This part closes the foot end of the hydraulic cylinder that pushes down a robot's outrigger.

On one side is the cylinder tube, 63 mm bore and 75 mm outside, with a 1 mm chamfer on its outer edge. On the other is the pivot eye, a cross tube 64 mm long with a flat 42.3 mm wide that lies across the middle of your part. Use that flat as datum. Keep the part short, because its length is lost from the closed cylinder; the tube is cut to suit. The piston comes to rest against its inner face.

Oil pressure is 18 MPa in work and 25 MPa when the leg is overloaded. On retraction the rod-side oil, acting on 2,099 mm², pulls the tube away from your part. Nothing may leak. 600 a year.

Both neighbours are steel and the joint must be oil-tight for good, so I weld it to both and turn it from S355 bar.

The disc is 75 mm across like the tube and 12 mm thick. A spigot 3 mm long and 62.8 mm across centres it in the bore. While the leg bears load, oil pressure presses the cap onto the eye, and only the parts beside the eye hang free, by 31.5 − 21.1 = 10.4 mm. Over the full 15 mm they bend at 25 × 10.4² / 2 / (15² / 6) = 36 MPa. At full stroke with the foot free, the eye gives no support: the tube holds the cap by its rim, at the weld's mean radius of 35.75 mm, and the oil bows the whole disc. That makes about 1.24 × 18 × (35.75 / 15)² = 127 MPa, still less than half of S355's yield.

The weld to the tube works on retraction. A 3.5 mm bevel makes its groove: 25 × 2,099 / (π × 71.5 × 3.5) = 67 MPa. At full stroke the piston pulls on the tube too, with 18 × 3,117 N, which makes 71 MPa.

A 7 mm bevel round the back leaves a 61 mm face. The eye's ends reach just past it, so there is room for weld metal beneath them.

The part in FreeCAD (millimetres):

```python
"""Jack cap. z = 0 is the pivot pin's axis and z runs toward the tube; the eye's flat, which is the datum, lies at z = 24."""

import FreeCAD as App
import Part
from FreeCAD import Vector

RAM_EYE_FLAT = 24

SPIGOT = 3
CAP_BEVEL = 3.5

# A double-acting cylinder for 18 MPa
bore = 63
outside = 75
cap = 12
floor = RAM_EYE_FLAT + cap + SPIGOT


def turned(*corners):
    """Revolves a profile of (radius, z) about the z axis."""
    points = [Vector(r, 0, z) for r, z in corners]
    profile = Part.Face(Part.makePolygon(points + points[:1]))
    return profile.revolve(Vector(0, 0, 0), Vector(0, 0, 1), 360)


top, out = RAM_EYE_FLAT + cap, outside / 2
part = turned((0, RAM_EYE_FLAT), (out - 7, RAM_EYE_FLAT), (out, RAM_EYE_FLAT + 7), (out, top - CAP_BEVEL), (out - CAP_BEVEL, top), (bore / 2 - 0.1, top),
              (bore / 2 - 0.1, floor - 0.5), (bore / 2 - 0.6, floor), (0, floor))

result = part
Part.show(result)
```
